- Front cover of a solar panel's last leaf: it frames the cells and runs on over the flap that holds the carrying handle.
- Datum: centre of the leaf's rigid board (260 x 269 mm), x toward the flap.
- Cells reach x = ±126, y = ±129.5 and must stay uncovered. The laminate starts at x = -137.5.
- Finished edges: x = 222, y = ±145, outer corners R10. Edge tape and facings take up the last 2 mm.
- Handle sleeve: 134 x 36 mm with round ends, long in y, centred at (188, 0).
- Handle bosses, 5 mm diameter: (188, ±105), (170.5, ±66.5), (207, ±66.5), (167.75, 0), (211, 0).
- Eyelet barrels, 9.8 mm diameter: (206, ±130).
- Pull on the handle: 50 N toward +x.
- Sun, rain, -20 to +65 °C; 20,000 a year.

One cloth covers both frame and flap, so the handle's pull runs into the panel's seams without a joint. It is coated polyester, 0.5 mm thick, with outline, window and holes cut on one steel-rule die.

The cloth is 357.5 x 286 mm and stops 2 mm inside the finished edges, with 8 mm corner radii. The window runs from x = -130 to +127 and is 269 mm wide. On the flap side it comes within 1 mm of the cells and still laps 3 mm onto the board.

The hand slot is 134.8 x 36.8 mm, which clears the sleeve by 0.4 mm. The two bosses on the centre line are too near it for holes of their own, so the slot is notched for them. The other six get 5.8 mm holes. If those six take the whole 50 N, each bears about 8 N. The eyelet holes are 10 mm.

The model, in OpenSCAD:

```openscad
/*
Flap front. Frames the handle panel and runs on over the flap.

Here x starts at the far end of the unfolded leaves, so the centre of this leaf's board is at x = 728, y = 0.
*/

$fn = 96;

LENGTH = 950;
WIDTH = 290;
PANEL_X = [145, 430, 728];  // far, middle and handle panel
WINDOW_L = 260;
WINDOW_W = 269;
LAST_WINDOW_END = 855;
LAMINATE_L = 275;
BACKING_T = 1;
EVA_T = 0.4;
FILM_T = 0.2;
CELL_Z = BACKING_T + EVA_T;
LAMINATE_T = CELL_Z + EVA_T + FILM_T;
CLOTH_T = 0.5;
CLOTH_R = 0.5;
MID_Z = LAMINATE_T / 2;
EDGE_R = MID_Z + 2 * CLOTH_T;  // half the bound edge
FLAP_R = 10;
FLAP_PLAY = 0.4;
EYELET_X = 934;
EYELET_PITCH = 260;
EYELET_HOLE = 10;
WALL = 2;
BOSS_D = 5;
HANDLE_X = 916;
HANDLE_W = 49;
SLOT_L = 130;
SLOT_W = 32;
END_SCREW_Y = 105;
SIDE_SCREW_X = [-17.5, 19];
SIDE_SCREW_Y = 66.5;
GRIP_SCREW_X = 23;
INNER_SCREW_X = -(HANDLE_W + SLOT_W) / 4;
FREE_SCREWS = [
    [0, -END_SCREW_Y],
    [0, END_SCREW_Y],
    for (x = SIDE_SCREW_X, y = [-SIDE_SCREW_Y, SIDE_SCREW_Y]) [x, y]
];

module flap_outline(start, inset) {
    r = FLAP_R - inset;
    end = LENGTH - inset;
    w = WIDTH - 2 * inset;
    hull() {
        translate([start, -w / 2])
            square([end - r - start, w]);
        for (y = [-w / 2 + r, w / 2 - r])
            translate([end - r, y])
                circle(r);
    }
}

// The hand slot, notched for the two bosses beside it, and holes for the other bosses and the eyelets.
module flap_openings() {
    hole = BOSS_D + 2 * FLAP_PLAY;
    slot_d = SLOT_W + 2 * (WALL + FLAP_PLAY);
    translate([HANDLE_X, 0]) {
        hull()
            for (side = [-1, 1])
                translate([0, side * (SLOT_L - SLOT_W) / 2])
                    circle(d = slot_d);
        hull()
            for (x = [INNER_SCREW_X, GRIP_SCREW_X])
                translate([x, 0])
                    circle(d = hole);
        for (p = FREE_SCREWS)
            translate(p)
                circle(d = hole);
    }
    for (y = [-EYELET_PITCH / 2, EYELET_PITCH / 2])
        translate([EYELET_X, y])
            circle(d = EYELET_HOLE);
}

module flap_layer(start) {
    difference() {
        flap_outline(start, EDGE_R);
        flap_openings();
    }
}

module window() {
    start = PANEL_X[2] - WINDOW_L / 2;
    translate([(start + LAST_WINDOW_END) / 2, 0])
        offset(r = CLOTH_R)
            offset(delta = -CLOTH_R)
                square([LAST_WINDOW_END - start, WINDOW_W], center = true);
}

module cloth() {
    linear_extrude(CLOTH_T)
        difference() {
            flap_layer(PANEL_X[2] - LAMINATE_L / 2);
            window();
        }
}

cloth();
```
